This piece joins the polycarbonate dome of an egg-shaped, waterproof robot to the sealed case below, and seals between them. 20,000 a year.

Datum: the egg's axis and the table, with y to the rear. The dome's edge lies in a plane 53.5 mm high at the axis, rising 20 degrees to the rear. Its wall is 2.8 mm thick, with an inside radius of 40.2 mm at the sides, and its resin absorbs near infrared. The joint must be permanent, tight and unseen.

The case's upright lip, 74.6 mm across in the tilted plane, carries a 2 mm O-ring on a shoulder 5 mm below the dome's edge and ends 2.4 mm below it. The dome goes on straight down. It must rest only on four case seats 27 mm high, at (±24.6, -14.2) and (±19.4, 19.4), in 7 mm sockets. M2.5 screws rise 5.6 mm above the seats and get reopened for service. No water may pass along them; a 1 mm O-ring under each screw's collar seals it to the case.

At the sides the outer shell leaves a radius of 41.9 mm down to 2.5 mm under the seam, and 40.8 mm below that. One seat may have to take a 20 N tap.

An unseen, tight joint to a dome that absorbs infrared suggests laser welding from behind, so the ring is clear PC, injection moulded. A flat band 2.2 mm thick meets the dome's edge, and a low rim inside it centres the two.

Below the band hangs a skirt. Its bore leaves 1.55 mm round the lip, which squeezes the O-ring by 22%. A 20 degree lead-in opens the gap to just over 2 mm, so the cord enters without being pinched. The bore stands upright because the dome comes straight down.

Four tubes reach down to the seats, 19 mm long in front and 31 mm long at the rear, braced by hollow lugs and gussets. Their ends are 6.6 mm across with a chamfer. In a lug, 20 N x 8.5 mm over about 25 mm³ gives 7 MPa. Each end has a hole for a heat-set M2.5 insert, 4 mm long, since the screws get reopened. The hole is blind at 6.4 mm, which clears the screw's tip by 0.8 mm and closes the way up the tube. That alone doesn't seal: water along the screw could still creep out between the tube's end and its seat, into the case. The O-ring under the screw's collar keeps it out.

The part in FreeCAD (millimetres):

```python
"""Dome ring."""

import math
import FreeCAD as App
import Part
from FreeCAD import Vector


def tan(degrees):
    return math.tan(math.radians(degrees))


def cos(degrees):
    return math.cos(math.radians(degrees))


def spot(radius, azimuth):
    """A place in plan; the azimuth runs from the face (-y) toward +x."""
    return radius * math.sin(math.radians(azimuth)), -radius * math.cos(math.radians(azimuth))


def pair(x, y):
    return [(x, y), (-x, y)]


SEAM_Z = 53.5
SEAM_TILT = 20
DRAFT = 1
PIN_DRAFT = 0.6
FOOT_CIRCLE_R = 28.4
ORING_ID, ORING_CORD, ORING_STRETCH, GLAND_GAP = 74, 2, 0.3, 1.55  # O-rings of 50 Shore A silicone, greased
GLAND_H = 2.8
LIP = tuple((ORING_ID + ORING_CORD) / 2 * k - ORING_CORD / 2 + ORING_STRETCH for k in (1, cos(SEAM_TILT)))
SKIRT_BORE = tuple(v + GLAND_GAP for v in LIP)
CASE_SCREWS = [spot(FOOT_CIRCLE_R, 60), spot(FOOT_CIRCLE_R, -60), *pair(19.4, 19.4)]
SEAT_Z = 27
CASE_SCREW_HOLE_D = 2.9
LEAD_IN = 0.4
RING_T, RING_OUT, RING_OUT_Y, RING_IN = 2.2, (41.7, 40.5), 0.35, (37.1, 34.9)
RING_PILOT, RING_PILOT_T, RING_PILOT_H = (40.05, 38.9), 1.3, 1.8
SKIRT_OUT, SKIRT_LEAN, SKIRT_LEAD, SKIRT_LEAD_ANGLE = (40.45, 38.15), 5, 1.4, 20  # its outside leans with the base shell's wall, and stays clear of it
GATE_FLAT = 0.6
TUBE_D, TUBE_CORE_D, LUG_W, LUG_H, LUG_END_R, LUG_WALL = 6.6, 3.4, 7.6, 6.5, 38.4, 1.5
GUSSET_T, GUSSET_H, GUSSET_END_R = 1.5, 10, 33.4
INSERT_D, INSERT_L, INSERT_HOLE_DEPTH = 3.5, 4, 6.4  # the hole that the heat-set insert asks for
SEAM = App.Placement(Vector(0, 0, SEAM_Z), App.Rotation(Vector(1, 0, 0), SEAM_TILT))
SEAL = App.Placement(Vector(0, 0, SEAM_Z - RING_T / cos(SEAM_TILT)), SEAM.Rotation)


def above(plane):
    """A block that fills the upper side of a plane."""
    return Part.makeBox(200, 200, 100, Vector(-100, -100, 0)).transformed(plane.toMatrix())


def post(x, y, root, tip, d, draft=DRAFT):
    """A round boss or core pin along z, d across at the tip and growing toward the root."""
    grown = d / 2 + abs(tip - root) * tan(draft)
    low, high = (grown, d / 2) if root < tip else (d / 2, grown)
    return Part.makeCone(low, high, abs(tip - root), Vector(x, y, min(root, tip)))


def channel(length, radius, z, amount, angle=DRAFT):
    """A bar along x with a round end about the origin, drawn out along z, narrowing as it goes."""
    wires = []
    for level, less in ((z, 0), (z + amount, abs(amount) * tan(angle))):
        end, w = length - less, radius - less
        wires.append(Part.makePolygon([
            Vector(0, -w, level),
            Vector(end, -w, level),
            Vector(end, w, level),
            Vector(0, w, level),
            Vector(0, -w, level),
        ]))
    bar = Part.makeLoft(wires, True, True)
    round_end = post(0, 0, z, z + amount, 2 * (radius - abs(amount) * tan(angle)), angle)
    round_end = round_end.common(Part.makeBox(20, 40, 100, Vector(-20, -20, 0)))
    return bar.fuse(round_end).removeSplitter()


def plate(start, end, width, z, amount, angle=DRAFT):
    """A rectangle along x, drawn out along z, narrowing as it goes."""
    wires = []
    for level, less in ((z, 0), (z + amount, abs(amount) * tan(angle))):
        x1, x2, w = start + less, end - less, width / 2 - less
        wires.append(Part.makePolygon([
            Vector(x1, -w, level),
            Vector(x2, -w, level),
            Vector(x2, w, level),
            Vector(x1, w, level),
            Vector(x1, -w, level),
        ]))
    return Part.makeLoft(wires, True, True)


def oval_band(half_axes, plane, root, tip, y=0, angle=DRAFT + 0.5, start=45):
    """An upright oval between two planes that lie parallel to a slanted one, narrowing from root to tip.

    Its outline starts at an angle from +y toward +x, where a lug or the gate's flat takes the joint away.
    """
    wires = []
    first = math.radians(start)
    for offset in (root, tip):
        less = abs(offset - root) * tan(angle)
        a, b = half_axes[0] - less, half_axes[1] - less
        center = Vector(0, y, plane.Base.z + y * tan(SEAM_TILT) + offset / cos(SEAM_TILT))
        # the slant makes the y axis the longer one
        ellipse = Part.Ellipse(center + Vector(0, b, b * tan(SEAM_TILT)), center + Vector(a, 0, 0), center)
        wires.append(Part.Wire([ellipse.toShape(first, first + 2 * math.pi)]))
    return Part.makeLoft(wires, True, True)


# the ring and its lugs start below the seal's plane, which then trims them together
below = 0.5
ring = oval_band([v + below * tan(DRAFT + 0.5) for v in RING_OUT], SEAL, -below, RING_T, RING_OUT_Y, start=90)
gate = App.Placement(Vector(RING_OUT[0] - GATE_FLAT, 0, SEAL.Base.z), App.Rotation(Vector(0, 0, 1), Vector(1, 0, tan(DRAFT))))
ring = ring.cut(above(gate))  # keeps the gate's stub clear of the shell
ring = ring.fuse(oval_band(RING_PILOT, SEAM, -1, RING_PILOT_H))  # locates the dome for welding
ring = ring.cut(oval_band([v - RING_PILOT_T for v in RING_PILOT], SEAM, 3, 0))
ring = ring.cut(oval_band(RING_IN, SEAL, 3, -1))

# its bore closes the main seal's gland, from a long lead-in
skirt = oval_band(SKIRT_OUT, SEAL, 0, -GLAND_H - SKIRT_LEAD, angle=SKIRT_LEAN)
skirt = skirt.cut(oval_band(SKIRT_BORE, SEAL, -GLAND_H, 0))
mouth_axes = [v + SKIRT_LEAD * tan(SKIRT_LEAD_ANGLE) for v in SKIRT_BORE]
skirt = skirt.cut(oval_band(mouth_axes, SEAL, -GLAND_H - SKIRT_LEAD, -GLAND_H, angle=SKIRT_LEAD_ANGLE))

lugs, stems, hollows = [], [], []
for x, y in CASE_SCREWS:
    r, turn = math.hypot(x, y), math.degrees(math.atan2(y, x))
    level = SEAL.Base.z + y * tan(SEAM_TILT)
    top = level + LUG_H + max(y, 0) * 0.15
    along = App.Placement(Vector(x, y, 0), App.Rotation(Vector(0, 0, 1), turn))

    # a channel from the screw's tube to the ring
    lug = channel(LUG_END_R - r, LUG_W / 2 + 0.1, level - 6, top - level + 6)
    lugs.append(lug.transformed(along.toMatrix()))
    stems.append(post(x, y, level + 2, SEAT_Z + LEAD_IN, TUBE_D, PIN_DRAFT))
    stems.append(post(x, y, SEAT_Z + LEAD_IN, SEAT_Z, TUBE_D - 2 * LEAD_IN * tan(35), 35))

    gusset = plate(TUBE_D / 2 - 1, GUSSET_END_R - r, GUSSET_T + 0.2, level + 4, -GUSSET_H - 4, PIN_DRAFT)
    gusset = gusset.transformed(along.toMatrix())
    slope = along * App.Placement(Vector(TUBE_D / 2, 0, level - GUSSET_H + 1), App.Rotation(Vector(0, 1, 0), -55))
    gusset = gusset.common(above(slope))
    gusset = gusset.cut(above(SEAL * App.Placement(Vector(0, 0, 1), App.Rotation())))
    stems.append(gusset)

    hollow = channel(LUG_END_R - r - LUG_WALL, LUG_W / 2 - LUG_WALL, top, -12)
    hollows.append(hollow.transformed(along.toMatrix()).common(above(SEAM)))
    hollows.append(post(x, y, level + 5, SEAT_Z + INSERT_HOLE_DEPTH + LUG_WALL, TUBE_CORE_D, PIN_DRAFT))
    hollows.append(post(x, y, SEAT_Z, SEAT_Z + INSERT_L, INSERT_D - 0.09, PIN_DRAFT))
    hollows.append(post(x, y, SEAT_Z, SEAT_Z + INSERT_HOLE_DEPTH, CASE_SCREW_HOLE_D, PIN_DRAFT))

for lug in lugs:
    ring = ring.fuse(lug)
ring = ring.common(above(SEAL))
ring = ring.fuse(skirt)
for stem in stems:
    ring = ring.fuse(stem)
for hollow in hollows:
    ring = ring.cut(hollow)

result = ring
Part.show(result)
```
